The left toe of a robot's base cover carries a dark window that hides its sensors. Heights are from the floor, x from the robot's middle and y from the wheel axis, forward negative.

- It lies on the cover's curved outside, which at 85 mm height runs from about y = −276 at x = 125 to y = −235 at x = 200.
- Two ultrasonic transducers, 16 mm in diameter and 26 mm apart, look level through it, centred at x = 125, height 85. Their faces are upright, and at the middle of the pair they lie 0.7 mm outside the cover. As the cover leans back about 26° there, their upper edges stand nearly 6 mm outside it and their lower edges lie about 2 mm inside. Nothing may cover them.
- The cover holds the transducers.
- An infrared distance sensor looks forward and 23° down through it. Its beam crosses at about x = 172, height 80.
- A rubber strip ends at height 55 below it.
- It may stand 3 mm proud.
- It meets shoes and cleaning cloths.
- 600 a year are needed.

Sound needs open holes, while the infrared beam needs a material that looks black but lets infrared through. Tinted polycarbonate gives both and stands knocks from shoes. The curved shape and the two ports come straight from an injection mould.

The window is about 2 mm thick and follows the cover, with a thin glue line behind. It spans x = 34 to 204 and heights 61 to 122, so it takes in both sensors and stays above the strip. Because it wraps round the toe's corner, it leaves the mould 18° outward, and the ports are drawn that way too.

The ports are 0.8 mm wider than the transducers, as the cover already locates these. A 54 × 25 mm oval round them is sunk 0.7 mm. The edge against the cover is blunted with R0.3, where the rim would otherwise end sharp.

The model, in CadQuery:

```python
"""Toe window left. Black, but clear to infrared: a drop sensor looks through it."""

import math
import cadquery as cq

BOND = 0.05
SLIT_R = 0.3
RANGER_D = 16
RANGER_PITCH = 26
SHOES = ((22, 199, 296, 232, 4.2, 68), (60, 198, 292, 229, 4.2, 68), (88, 196, 281, 223, 4.1, 66), (122, 191, 256, 210, 3.9, 54),
         (150, 184, 222, 190, 3.7, 36), (175, 173, 188, 164, 3.5, 18), (194, 158, 159, 139, 3.3, 8), (205, 145, 141, 121, 3.2, 4))  # last: notch between the toes
NOTCH_W, ARCH_OUT, ARCH_L, ARCH_TOP = 64, 9, 95, 178  # the valley between the shoes; the bulge over each wheel
TOE_WINDOW = ((34, 98), (46, 117), (80, 121), (122, 122), (165, 119), (194, 109), (204, 88), (184, 68), (122, 61), (64, 68))
TOE_TURN = 18  # the window is drawn from the mould this far outward
TOE_RANGER = (125, 85)
TOE_POCKET = (54, 25, 0.7)
TOE_WINDOW_T = 2
TOE_PORT_PLAY = 0.8  # round a transducer in the window; the cover behind it holds the ranger


def blend(rows, count):
    """Rows at even steps, on curves that pass through the given ones and never overshoot them."""
    steps = [math.hypot(b[0] - a[0], max(abs(v - u) for u, v in zip(a[1:4], b[1:4]))) for a, b in zip(rows, rows[1:])]
    rates = [[(v - u) / h for u, v in zip(a, b)] for a, b, h in zip(rows, rows[1:], steps)]
    slopes = [rates[0], *([2 * p * q / (p + q) if p * q > 0 else 0 for p, q in zip(a, b)] for a, b in zip(rates, rates[1:])), rates[-1]]
    out = []
    for i in range(count):
        s, k = i * sum(steps) / (count - 1), 0
        while k < len(steps) - 1 and s > steps[k]:
            s, k = s - steps[k], k + 1
        t, h = s / steps[k], steps[k]
        out.append([(1 + 2 * t) * (1 - t) ** 2 * a + t * (1 - t) ** 2 * h * p + t * t * (3 - 2 * t) * b + t * t * (t - 1) * h * q
                    for a, b, p, q in zip(rows[k], rows[k + 1], slopes[k], slopes[k + 1])])
    return out


def squircle(turn, fullness):
    """A point on the unit superellipse; fullness 2 is a circle, 4 nearly a square."""
    c, s = math.cos(turn), math.sin(turn)
    r = (abs(c) ** fullness + abs(s) ** fullness) ** (-1 / fullness)
    return r * c, r * s


def ramp(t):
    """A smooth step from 0 to 1."""
    t = min(max(t, 0), 1)
    return t * t * (3 - 2 * t)


def shoe_section(row, count=64):
    """Two toes with a valley between, wider in front than at the heel, and a bulge over each wheel."""
    z, half, front, back, fullness, notch = row
    points = []
    for k in range(count):
        u, v = squircle(math.pi / 2 + 2 * math.pi * k / count, fullness)
        x, y = half * u, (back if v > 0 else front) * v
        arch = ARCH_OUT * ramp(1.6 * (1 - abs(y) / ARCH_L)) * ramp((ARCH_TOP - z) / 30)
        x = x * (1 - 0.00055 * y + 1.2e-6 * y ** 2) + math.copysign(arch, x)
        y += notch * math.exp(-(x / NOTCH_W) ** 2) * (y < 0)
        points.append(cq.Vector(x, y, z))
    return points


def skin_points(inset, count=16):
    """The sections' points, moved inward along the surface's normal; the two end sections move in as flat lids."""
    grid = [shoe_section(row) for row in blend(SHOES, count)]
    out = []
    for i, ring in enumerate(grid):
        out.append([])
        for j, p in enumerate(ring):
            across = ring[(j + 1) % len(ring)] - ring[j - 1]
            normal = across.cross(grid[min(i + 1, count - 1)][j] - grid[max(i - 1, 0)][j]).normalized()
            if i in (0, count - 1):
                lid = cq.Vector(0, 0, 1 if i else -1)
                normal = (normal + lid) * (1 / (1 + normal.dot(lid)))
            out[-1].append(p - normal * inset)
    return out


def skin(inset=0):
    """The solid inside the shoes' outer surface, or inside that surface moved in by inset."""
    return cq.Solid.makeLoft([
        cq.Wire.assembleEdges([cq.Edge.makeSpline(ring, periodic=True, parameters=list(range(len(ring) + 1)))])
        for ring in skin_points(inset)
    ])


def front_hit(body, start, end):
    """The foremost point at which a line meets a skin."""
    inside = cq.Edge.makeLine(cq.Vector(start), cq.Vector(end)).intersect(body)
    return min((vertex.Center() for vertex in inside.Vertices()), key=lambda p: p.y)


def ring_of(pcd, count=4, start=45):
    return [(pcd / 2 * math.cos(math.radians(start + 360 * k / count)), pcd / 2 * math.sin(math.radians(start + 360 * k / count))) for k in range(count)]


# From the robot's frame to the window's own, in which it leaves its mould along -y
to_mould = cq.Location((0, 0, 0), (0, 0, 1), -TOE_TURN)


def in_mould(point):
    return (to_mould * cq.Location(point)).toTuple()[0]


def along_pull(points):
    """A prism along the pull, with its outline through these points."""
    spots = [in_mould(point) for point in points]
    return (
        cq.Workplane("XZ", origin=(0, -150, 0))
        .spline([(x, z) for x, _, z in spots], periodic=True, makeWire=True)
        .extrude(330)
    )


shoes = skin()

# Level, so that the rangers look along the floor.
x, z = TOE_RANGER
touch = front_hit(shoes, (x, -400, z), (x, -150, z))
normal = cq.Workplane(obj=shoes).faces("not %PLANE").val().normalAt(touch)
normal = normal if normal.y < 0 else -normal
outward = cq.Vector(normal.x, normal.y, 0).normalized()
seat = cq.Plane(touch - outward * 0.3, cq.Vector(0, 0, 1).cross(outward), outward)

# The layer outside the shoes, with its inner rim rounded
edge = along_pull([front_hit(shoes, (x, -400, z), (x, -150, z)) for x, z in TOE_WINDOW])
window = (
    edge
    .intersect(cq.Workplane(obj=skin(-TOE_WINDOW_T).moved(to_mould)))
    .cut(cq.Workplane(obj=skin(-BOND).moved(to_mould)))
)
window = window.faces("%BSPLINE").faces(">Y").edges().fillet(SLIT_R)

# The pocket in its outer face
middle = in_mould(seat.toWorldCoords((0, 0, TOE_WINDOW_T)))
pocket = (
    cq.Workplane("XZ", origin=(middle[0], -150, middle[2]))
    .slot2D(*TOE_POCKET[:2])
    .extrude(330)
    .cut(cq.Workplane(obj=skin(TOE_POCKET[2] - TOE_WINDOW_T).moved(to_mould)))
)
window = window.cut(pocket)

# The ports for the ranger's two transducers
halfway = skin((TOE_POCKET[2] - TOE_WINDOW_T) / 2)
for side in (1, -1):
    rim = [seat.toWorldCoords((side * RANGER_PITCH / 2 + x, y, 0)) for x, y in ring_of(RANGER_D + TOE_PORT_PLAY, 12, 90)]
    window = window.cut(along_pull([front_hit(halfway, p + outward * 50, p - outward * 50) for p in rim]))

result = window
```
